In a PV combiner box, rail devices and 500 V DC cables are put together on the bench, then lowered into the case as one unit. This plate carries them. We build 30,000 boxes a year. x and y run from the case's middle, z from the wall.
- Load: up to 1.2 kg, plus a hand pushing on the devices, in air at about 60 °C.
- Case: floor at z = 3. Four bosses, 8.1 mm across, end at z = 11.3 at (±75, ±60), with pilots for 3.9 mm tapping screws.
- Room: 185.6 mm square; corner towers come in to 80.3 from the centre lines.
- Rail: lies on z = 13. Its screws, at (-55, 30) and (45, 30), reach back to z = 4.5.
- Negative block: lies on z = 13. Its screws, at (60, -65) and (60, -35), reach z = 3.5.
- These four are also 3.9 mm tapping screws.

The plate has to insulate and hold screws, so it is moulded in flame-retardant ABS, 183 x 185 and 3 mm thick. The corners are cut back on a 12 mm radius to pass the towers.

Three millimetres is too little thread for a 3.9 mm tapping screw. Behind each screw of the rail and the block stands a leg 8 mm across and 6.8 long, which makes 9.8 mm of plastic to bite into. The legs end 0.2 mm above the case's floor. When someone pushes on a device they land there, and the plate hardly bends.

Sockets 9 mm wide and 1.3 deep drop over the four bosses and place the loaded plate before its screws go in.

The rest is a grid of 3 mm square holes at 5 mm pitch, which with their taper saves 9.64/25 = 39 % of the plastic where it runs. It stops short of the screws. The holes widen toward the back by 2 degrees a side, so the mould's pins let go.

The part in build123d (millimetres):

```python
"""Grid plate. z = 0 is its back, which lies 10 mm from the wall."""

from math import hypot, radians, tan
from build123d import *

WALL = 3
DRAFT = 1
FINE_DRAFT = 0.6  # small mouldings and slender cores
WELL_AT = 91
TOWER_R = 9.5
PLATE_W, PLATE_H, PLATE_T, PLATE_Z = 183, 185, 3, 10
GRID, GRID_HOLE, GRID_DRAFT = 5, 3, 2
PLATE_SCREWS = [(x, y) for x in (-75, 75) for y in (-60, 60)]
BOSS_D, PILOT, BOSS_SINK = 8, 3.1, 1.3  # the base's bosses enter the plate
RAIL_Y = 30
RAIL_SCREWS = [(-55, RAIL_Y), (45, RAIL_Y)]
SCREW_HOLE = 4.3
PLAY = 0.2
BLOCK_X = 45.5
BLOCK_Y = -50
EAR_X = 14.5
EAR_Y = 15
BLOCK_SCREWS = [(BLOCK_X + EAR_X, BLOCK_Y + y) for y in (-EAR_Y, EAR_Y)]
UP = (Align.CENTER, Align.CENTER, Align.MIN)


def corners(at):
    return GridLocations(2 * at, 2 * at, 2, 2)


def grid_holes():
    """The grid stays clear of the towers, the pilot holes and the pads of the plate's screws."""
    cells = [(i * GRID, j * GRID) for i in range(-17, 18) for j in range(-17, 18)]
    return [(x, y) for x, y in cells
            if hypot(abs(x) - WELL_AT, abs(y) - WELL_AT) > 17
            and all(hypot(x - a, y - b) > GRID for a, b in RAIL_SCREWS + BLOCK_SCREWS)
            and all(x / a < 0.9 or abs(y - b) > GRID for a, b in PLATE_SCREWS)]


def grid_pin():
    """A square hole of the grid; it widens toward the back."""
    wide = GRID_HOLE + 2 * PLATE_T * tan(radians(GRID_DRAFT))
    return extrude(Rectangle(wide, wide), PLATE_T, taper=GRID_DRAFT).solid()


holes = grid_holes()

pilots, pin = RAIL_SCREWS + BLOCK_SCREWS, grid_pin()
with BuildPart() as leg:
    with BuildSketch():
        Circle(BOSS_D / 2)
        Circle(PILOT / 2, mode=Mode.SUBTRACT)
    extrude(amount=WALL + PLAY - PLATE_Z, taper=FINE_DRAFT)
with BuildPart() as plate:
    with BuildSketch(Plane.XY.offset(PLATE_T)):
        Rectangle(PLATE_W, PLATE_H)
        with corners(WELL_AT):
            Circle(TOWER_R + 2.5, mode=Mode.SUBTRACT)
    extrude(amount=-PLATE_T, taper=DRAFT)
    with Locations(pilots):  # legs for the screws of rail and block; pushed, they land on the floor
        Cylinder(PILOT / 2, PLATE_T, align=UP, mode=Mode.SUBTRACT)
        add(leg.part)
    with Locations(PLATE_SCREWS):  # sockets for the base's bosses
        Hole(SCREW_HOLE / 2)
        Cylinder((BOSS_D + 1) / 2, BOSS_SINK, align=UP, mode=Mode.SUBTRACT)
    if holes:
        with Locations(holes):
            add(pin, clean=False, mode=Mode.SUBTRACT)

result = plate.part
```
